This closes the rear of an actuator and carries its connectors. Seen from behind, with the axis as datum:

- Two M12 panel connectors at 20.1 mm left and right, 21 mm up. Each thread has a flat 5.2 mm from its centre, at the top, which must fix its angle. An 18 mm hexagon flange with an O-ring seats outside; the thread reaches 6 mm in from the outer face, and a nut 2.5 mm thick goes on inside.
- One M8 × 1 connector at 26.5 mm down, screwed in from inside with threadlocker, which also seals it.
- Four countersunk M3 screws on a 69 mm square, flush, through a cover 80 mm square with corners on a 105.5 mm circle, into the housing.

The cable shields must find earth through the connector shells. Cables get tugged now and then. IP54 with the cover's own seal; 1,000 a year.

A flat plate with shaped holes suits laser cutting, here from 5052-H32 sheet. The M12 thread reaches 6 mm in and its nut needs 2.5, so the plate can be 3.5 mm at most. At 2.5 mm it leaves the nut full engagement, gives the M8 connector two and a half turns of thread, and holds a 1.3 mm deep countersink.

The M12 holes are D-shaped, 12.2 mm across with the flat 5.3 mm from the centre. That is 0.1 mm of play all round, so the shells can't turn when a cable is screwed on. The screw holes are drilled 3.4 mm and countersunk to 6 mm at 90°; the M8 hole is drilled and tapped.

The plate is anodised, which insulates, so the seats of the connectors and of the screws are left bare. The shields then reach the housing through the lid and its screws.

The model, in FreeCAD:

```python
"""Lid."""

import math

import FreeCAD as App
import Part
from FreeCAD import Vector

FLANGE = 80
CORNER_D = 105.5  # circle that the corners lie on, as the cover's do
LID_T = 2.5
M3_CLEAR = 3.4
COVER_SCREW_SQUARE, COVER_SINK = 69, 6
M12_X, M12_Y, M8_Y = 20.1, 21, -26.5
M12_THREAD_D = 12
M12_KEY = 5.2
M12_PLAY = 0.1


def corners(x, y):
    return [(x, y), (-x, y), (-x, -y), (x, -y)]


COVER_SCREWS = corners(COVER_SCREW_SQUARE / 2, COVER_SCREW_SQUARE / 2)
POWER_SPOT, SIGNAL_SPOT, BRAKE_SPOT = (-M12_X, M12_Y), (M12_X, M12_Y), (0, M8_Y)


def trimmed_square(width, corner_d, height):
    """A square whose corners are cut by a circle."""
    square = Part.makeBox(width, width, height, Vector(-width / 2, -width / 2, 0))
    return square.common(Part.makeCylinder(corner_d / 2, height))


def keyed_circle(radius, flat):
    """A circle with a flat toward +y."""
    x = math.sqrt(radius**2 - flat**2)
    left, right = Vector(-x, flat, 0), Vector(x, flat, 0)
    arc = Part.Arc(left, Vector(0, -radius, 0), right)
    line = Part.LineSegment(right, left)
    return Part.Face(Part.Wire([arc.toShape(), line.toShape()]))


lid = trimmed_square(FLANGE, CORNER_D, LID_T)

sink_depth = (COVER_SINK - M3_CLEAR) / 2  # 90 degree countersink
for x, y in COVER_SCREWS:
    lid = lid.cut(Part.makeCylinder(M3_CLEAR / 2, LID_T + 2, Vector(x, y, -1)))
    lid = lid.cut(
        Part.makeCone(M3_CLEAR / 2, COVER_SINK / 2, sink_depth, Vector(x, y, LID_T - sink_depth))
    )

keyed_hole = keyed_circle(M12_THREAD_D / 2 + M12_PLAY, M12_KEY + M12_PLAY).extrude(
    Vector(0, 0, LID_T + 2)
)
for x, y in (POWER_SPOT, SIGNAL_SPOT):
    lid = lid.cut(keyed_hole.translated(Vector(x, y, -1)))

lid = lid.cut(Part.makeCylinder(4, LID_T + 2, Vector(*BRAKE_SPOT, -1)))  # M8 x 1

result = lid
Part.show(result)
```
